Each removable wing half of a cargo drone needs a main spar. It slides over a joiner that stays in the fuselage. y is measured from the centre line, z from the floor.

- Joiner: 16.6 wide, 26.6 high, centred at z 752, reaching out to y 470. The wing half begins at y 231.
- An M4 screw from below at y 452 locks the two together; its nut can't be held by hand.
- Lift rotors hang from 16 mm posts bolted against the underside at y 572 and 1,105, with M5 screws from above. They push up with 280 N and 140 N.
- Worst bending: 185 N m at y 470.
- At y 1,125 the skins leave z 734 to 770.
- Two per aircraft, 120 a year, left and right alike.

The joiner sets the bore, the skins set the height, and 185 N m sets the wall. A box of 20 x 30 x 1.4 mm in 6061-T6 has a bore of 17.2 x 27.2, which leaves 0.6 mm over the joiner for a cast film of epoxy. It weighs about 320 g.

The weakest place is the lock screw's pair of holes near the joiner's end. They leave about 880 mm³, so the stress is 210 MPa against a yield near 240.

A constant section can be sawn from stock and drilled in a jig. It runs from y 232.5 to 1,125, 20 mm past the outer post. At both posts the lower wall has a 5.5 mm hole and the upper one 8.1 mm, so that a sleeve drops in from above and keeps the screw from crushing the box. At y 452 the upper hole is 5.4 mm, for a clinch nut.

The part in build123d (millimetres):

```python
"""Main spar, drawn along x, which is the brief's y; z = 0 is the middle of the spar, 752 above the floor."""

from build123d import *

SIDES = (1, -1)  # left, right
UP = (0, 0, 1)
DOWN = (0, 0, -1)
LEFT = (0, 1, 0)
CLEAR = {2.5: 2.9, 3: 3.4, 4: 4.5, 5: 5.5}  # ISO 273 clearance holes
PLY = 3
MAIN_SPAR, REAR_SPAR, SPAR_WALL, SPAR_END = (35, 752, 20, 30), (-85, 744.5, 15, 15), 1.4, 1125
MAIN_JOINER = (17, 27, 2.5)
REAR_JOINER = (12, 12, 2)
JOINER_END = 470
WING_BOLT_Y, LOCK_BOLT_Y, SLEEVE_D = (116, 133), 452, 8
RIB_Y = (234, 420, 645, 860, 1046, 1200)
BOOM_Y, POD_Y, ROTOR_X, POD_X = 572, 1105, 572, -8
BEAM_W = 20
BEAM_H = 30
BEAM_END = 602
POD_BEAM_H = 8
MOUNT_BOLTS = 36
ESC_BOLTS = 60
ESC_X = 330
CLINCH_SHANK = 5.4
LEG_BOLT_Y = (16, 60)
GEAR_BEAM = (50, 20, 2)
GEAR_BEAM_END = 139
GEAR_BOLT_Y = 125
TRAY_EDGE = [(0, 144), (865, 144), (1035, 110), (1125, 76), (1185, 26)]
RUNNER, RUNNER_WALL, RUNNER_PITCH, RUNNER_HOLE = 15, 1.2, 20, 6
RUNNER_L = TRAY_EDGE[1][0]


def bores(holes):
    if holes:
        add([Solid.make_cylinder(d / 2, length, Plane(start, z_dir=way)) for start, way, d, length in holes], mode=Mode.SUBTRACT)


LEG_BOLTS = [(0, side * y) for side in SIDES for y in LEG_BOLT_Y]


def box_beam(width, depth, wall, first, last, holes=()):
    """A box section (solid if it has no wall) along x. holes: station, the way they are drilled, diameter, and a larger one in the first wall."""
    with BuildPart() as part:
        with BuildSketch(Plane.YZ.offset(first)):
            Rectangle(width, depth)
            if wall:
                Rectangle(width - 2 * wall, depth - 2 * wall, mode=Mode.SUBTRACT)
        extrude(amount=last - first)
        bores([((x, 0, 0), way, d, 30) for x, way, d, *_ in holes])
        bores([((x, 0, 0), -Vector(way), max(sizes), 30) for x, way, *sizes in holes])
    return part.part


SPAR_START = RIB_Y[0] - PLY / 2
POST_X = (MAIN_SPAR[0], REAR_SPAR[0])
SLEEVED, ESC_HOLE = (CLEAR[5], SLEEVE_D + 0.1), (CLEAR[3], 7)
JOINER_HOLES = [(side * y, LEFT, CLEAR[5]) for side in SIDES for y in WING_BOLT_Y]
BEAMS = {
    "Main spar": (*MAIN_SPAR[2:], SPAR_WALL, SPAR_START, SPAR_END, [(y, DOWN, *SLEEVED) for y in (BOOM_Y, POD_Y)] + [(LOCK_BOLT_Y, DOWN, CLEAR[4], CLINCH_SHANK)]),
    "Rear spar": (*REAR_SPAR[2:], SPAR_WALL, SPAR_START, SPAR_END, [(y, DOWN, *SLEEVED) for y in (BOOM_Y, POD_Y)]),
    "Main joiner": (*MAIN_JOINER, -JOINER_END, JOINER_END, JOINER_HOLES + [(side * LOCK_BOLT_Y, DOWN, CLEAR[4]) for side in SIDES]),
    "Rear joiner": (*REAR_JOINER, -JOINER_END, JOINER_END, JOINER_HOLES),
    "Boom beam": (BEAM_W, BEAM_H, SPAR_WALL, -BEAM_END, BEAM_END, [(x, UP, *SLEEVED) for x in POST_X]
                  + [(end * x + side * pitch / 2, *hole) for x, pitch, *hole in ((ROTOR_X, MOUNT_BOLTS, DOWN, *SLEEVED), (ESC_X, ESC_BOLTS, UP, *ESC_HOLE)) for end in SIDES for side in SIDES]),
    "Pod beam": (BEAM_W, POD_BEAM_H, 0, POST_X[1] - 10, POST_X[0] + 10, [(x, DOWN, CLEAR[5]) for x in (*POST_X, POD_X - MOUNT_BOLTS / 2, POD_X + MOUNT_BOLTS / 2)]),
    "Gear beam": (*GEAR_BEAM, -GEAR_BEAM_END, GEAR_BEAM_END, [(y, DOWN, CLEAR[5], 9) for _, y in LEG_BOLTS] + [(side * GEAR_BOLT_Y, LEFT, *SLEEVED) for side in SIDES]),
    "Tray runner": (RUNNER, RUNNER, RUNNER_WALL, 0, RUNNER_L, [(x, LEFT, RUNNER_HOLE) for x in range(RUNNER_PITCH, RUNNER_L - 10, RUNNER_PITCH)]),
}

result = box_beam(*BEAMS['Main spar'])
```
